On a collaborative robot, the round cap that closes each of four elbows ends in a step, and a coloured ring is to fill this step and mark the joint for people working beside the arm. Taking the step's floor as datum, the cap's core is 58.4 mm across and stands 3 mm high, and the floor runs out to about 74.6 mm across. The ring carries no load except a chance touch by a hand, must not present a sharp outer corner, and is bonded in place; 160 are needed a year.

This is a light, unloaded piece in a colour of its own, so it is printed in PA12 powder, which needs no tooling, and dyed.

The bore is 59 mm, 0.3 mm clear of the core all round, which leaves room for adhesive and for the spread of printed parts. The outside is 74 mm, so the ring stays just inside the step's edge. It is 3 mm high and ends level with the core.

The outer wall rises only 1 mm. From there a bevel climbs 2 mm over 4.5 mm, about 24°, so a hand slides over the edge. A flat 3 mm wide remains beside the core. The underside is plain and gives the adhesive the whole 7.5 mm width of the ring.

CAD program (build123d, mm):

```python
"""Small cap ring."""

from dataclasses import dataclass
from math import hypot
from build123d import *

FLANGE_RISE = 3.5
PLUG_TOP = 4.2
TAIL_H = 11.5
RING_H = 3
CASE_SPIGOT = 3
CASE_COVER = 4
INPUT_WALL = 3
REDUCER_GAP = 0.3
INPUT_DEPTH = 7
END_ROOM = 0.5
SNUG = 0.005
SHIELD_T = 4.5
EAR_T = 2
OVERHANG = 1
SENSOR_GAP = 0.3
SENSOR_H = 0.7
MOTOR_RING_SHIM = 0.5
TAIL_BEARING_W = 4
READER_T = 1
SPACER_L = 5
BOARD_T = 1.6
COVER_ROOM = 8


@dataclass(frozen=True)
class Size:
    """One size of the kit: its drive, elbow and clamp."""

    name: str
    r: float  # drum and elbow
    length: float  # drive, from face to face
    leg: float  # elbow, from its corner to each face
    ring_r: float  # ring on the cap
    ring_in: float
    lever_end: float  # degrees from the slit
    # the inside of the drive
    pilot_r: float
    index_d: int
    index_angles: tuple  # uneven, so that a module goes on one way only
    hub_r: float  # the reducer's output
    case_r: float
    spigot_r: float
    joint_z: float  # the reducer's case and the motor housing meet here, centred by the case's spigot
    front_z: float  # the motor's front bearing
    torques: tuple  # (rated, peak) of the joint, and the tilting moment that the reducer bears
    bearing: str
    journal_r: float
    bearing_r: float
    bearing_w: float
    boss_r: float  # round each motor bearing
    stator_r: float
    gap_r: float
    rotor_r: float
    stack: float
    winding: float
    can_r: float
    brake_r: float
    brake_l: float
    track_r: float  # between the two encoder rings
    post_r: float
    shield_screw_r: float
    tube_r: float
    sleeve_r: float
    tail_bearing: str
    tail_bearing_r: float
    screws: int  # between output flange and hub
    housing_screw: tuple  # (circle radius, count, length), through the drum's web and the reducer's case
    flange_screw_r: float

    tip_r = property(lambda s: s.r - 1.5)
    neck_r = property(lambda s: s.tip_r - FLANGE_RISE)
    index_r = property(lambda s: (s.neck_r + s.pilot_r) / 2)
    clamp_r = property(lambda s: s.r + 1.5)
    reducer_end = property(lambda s: s.joint_z + CASE_SPIGOT)
    hub_end = property(lambda s: s.reducer_end - CASE_COVER - REDUCER_GAP)
    input_floor = property(lambda s: s.reducer_end - INPUT_DEPTH)
    shaft_z = property(lambda s: s.input_floor + END_ROOM)
    front_end = property(lambda s: s.front_z + s.bearing_w)
    rotor_z = property(lambda s: s.front_end + 2)
    stack_z = property(lambda s: s.rotor_z - OVERHANG)
    stack_end = property(lambda s: s.stack_z + s.stack)
    rotor_end = property(lambda s: s.stack_end - OVERHANG)
    pocket_z = property(lambda s: s.stack_z - s.winding - 1)
    rear_z = property(lambda s: s.rotor_end + 1)
    can_end = property(lambda s: s.stack_end + s.winding + 2.5)
    brake_z = property(lambda s: s.can_end + SHIELD_T)
    brake_end = property(lambda s: s.brake_z + s.brake_l)
    shaft_end = property(lambda s: s.brake_z + 6)
    tail_z = property(lambda s: s.brake_end)
    sleeve_end = property(lambda s: s.tail_z + TAIL_BEARING_W)
    ring_z = property(lambda s: s.brake_end + 0.5)
    ring_seat = property(lambda s: s.sleeve_end + MOTOR_RING_SHIM)
    track_z = property(lambda s: s.brake_end + 7)
    tube_end = property(lambda s: s.track_z + 3.3)
    reader_z = property(lambda s: s.track_z + SENSOR_GAP + SENSOR_H)
    board_z = property(lambda s: s.reader_z + READER_T + SPACER_L)
    board_top = property(lambda s: s.board_z + BOARD_T)
    lid_z = property(lambda s: s.board_top + COVER_ROOM)
    tail_seat = property(lambda s: s.board_top + TAIL_H - PLUG_TOP - s.length)  # of a plug over the rear face
    board_r = property(lambda s: s.post_r + 3.25)
    cover_r = property(lambda s: s.pilot_r - 0.2)
    post_l = property(lambda s: s.reader_z - s.brake_z - EAR_T)
    input_bore = property(lambda s: s.journal_r - 0.5)
    input_r = property(lambda s: s.input_bore + INPUT_WALL)
    shaft_bore = property(lambda s: s.tube_r + 0.5)
    race_r = property(lambda s: s.journal_r + 0.32 * (s.bearing_r - s.journal_r))
    tail_lip_r = property(lambda s: (s.tube_r + s.tail_bearing_r) / 2 + 0.2)
    bearing_seat_r = property(lambda s: s.bearing_r + SNUG)
    brake_bore = property(lambda s: s.sleeve_r + 2.5)
    lead_r = property(lambda s: s.brake_r + 2)


SMALL = Size(
    name="Small", r=43, length=58, leg=61, ring_r=37, ring_in=29.5, lever_end=90,
    pilot_r=32.5, index_d=3, index_angles=(90, 255),
    hub_r=22.5, case_r=30, spigot_r=23, joint_z=37.5, front_z=44.5, torques=(21, 40, 60),
    bearing="6803", journal_r=8.5, bearing_r=13, bearing_w=5, boss_r=15,
    stator_r=25, gap_r=17, rotor_r=11, stack=10, winding=3.5, can_r=31, brake_r=21, brake_l=11, track_r=13, post_r=28, shield_screw_r=28,
    tube_r=6, sleeve_r=10.3, tail_bearing="6701", tail_bearing_r=9,
    screws=6, housing_screw=(27, 8, 30), flange_screw_r=19.5)


def chamfered(outline):
    """An outline of (r, z) and (r, z, chamfer) corners, as plain points."""
    points = []
    for k, (r, z, *size) in enumerate(outline):
        if not size:
            points.append((r, z))
            continue
        for other in (outline[k - 1], outline[(k + 1) % len(outline)]):
            share = size[0] / hypot(other[0] - r, other[1] - z)
            points.append((r + (other[0] - r) * share, z + (other[1] - z) * share))
    return points


def half_section(outline, plane=Plane.XZ):
    with BuildSketch(plane) as sketch:
        Polygon(*chamfered(outline), align=None)
    return sketch.sketch


s = SMALL

with BuildPart() as part:
    revolve(half_section([(s.ring_in, 0), (s.ring_r, 0), (s.ring_r, 1), (s.ring_in + 3, RING_H), (s.ring_in, RING_H)]), Axis.Z)

result = part.part
```
